Yearly need: 3,000, one for each quadcopter. The job is to shield the rear edge of the deck from below when the aircraft drags its tail on landing.

Coordinates are from the aircraft's centre, y aft, in mm. The deck is 30.6 mm wide here and ends square at y = 105, with its corners rounded by 4 mm. Two M3 posts stand on it at (±10.5, 94), and their screws come up from underneath through this part and the 3 mm deck. The part lies flat against the deck and takes only scrapes, no thrust or payload. Keep it as light as the job allows.

Scrapes call for something cheap to lose, so this is a plain plate of phenolic laminate, 1.5 mm thick, drilled and routed from sheet.

It reaches y = 107, 2 mm behind the deck, and the ground therefore touches laminate before the deck's edge. The rear corners run out to (±15.3, 107), rounded by 3 mm, and so cover the deck's own corners. Cut back at a slant from (±15.3, 100) to (±9, 107), they would save less than 0.1 g in all, but the deck's corners would stand out up to 1.7 mm past the slant, unshielded. The sides run flush with the deck at 15.3 mm from the centre line.

The two post screws hold it through 3.2 mm holes, and no others are needed. The front edge has a shallow notch in the middle, between the screws, where the plate has nothing to do. All corners are rounded by 2 or 3 mm.

CAD program (FreeCAD, mm):

```python
"""Rear lip."""

import math
import FreeCAD as App
import Part
from FreeCAD import Vector

REAR_LIP_T = 1.5
M3_CLEAR = 3.2
REAR_POST = (10.5, 94)


def rounded(corners):
    """A polygon of (x, y, corner radius)."""
    points, bends = [Vector(x, y, 0) for x, y, _ in corners], []
    for k, (p, (_, _, radius)) in enumerate(zip(points, corners)):
        back, on = (points[k - 1] - p).normalize(), (points[(k + 1) % len(points)] - p).normalize()
        half_angle = math.acos(back.dot(on)) / 2
        leg = radius / math.tan(half_angle)
        middle = p + (back + on).normalize() * (radius / math.sin(half_angle) - radius)
        bends.append((p + back * leg, middle, p + on * leg))
    edges = []
    for k, (start, middle, end) in enumerate(bends):
        edges.append(Part.LineSegment(bends[k - 1][2], start).toShape())
        edges.append(Part.Arc(start, middle, end).toShape())
    return Part.Face(Part.Wire(edges))


def both_sides(half):
    """The corners of one side, and their mirror images in x."""
    return half + [(-x, y, r) for x, y, r in reversed(half) if x]


def pair(x, y):
    return [(-x, y), (x, y)]


lip = rounded(both_sides([(5, 92, 3), (8, 89, 2), (15.3, 89, 3), (15.3, 107, 3)])).extrude(Vector(0, 0, REAR_LIP_T))  # the rear corners cover the deck's
for x, y in pair(*REAR_POST):
    lip = lip.cut(Part.makeCylinder(M3_CLEAR / 2, REAR_LIP_T + 2, Vector(x, y, -1)))

result = lip
Part.show(result)
```
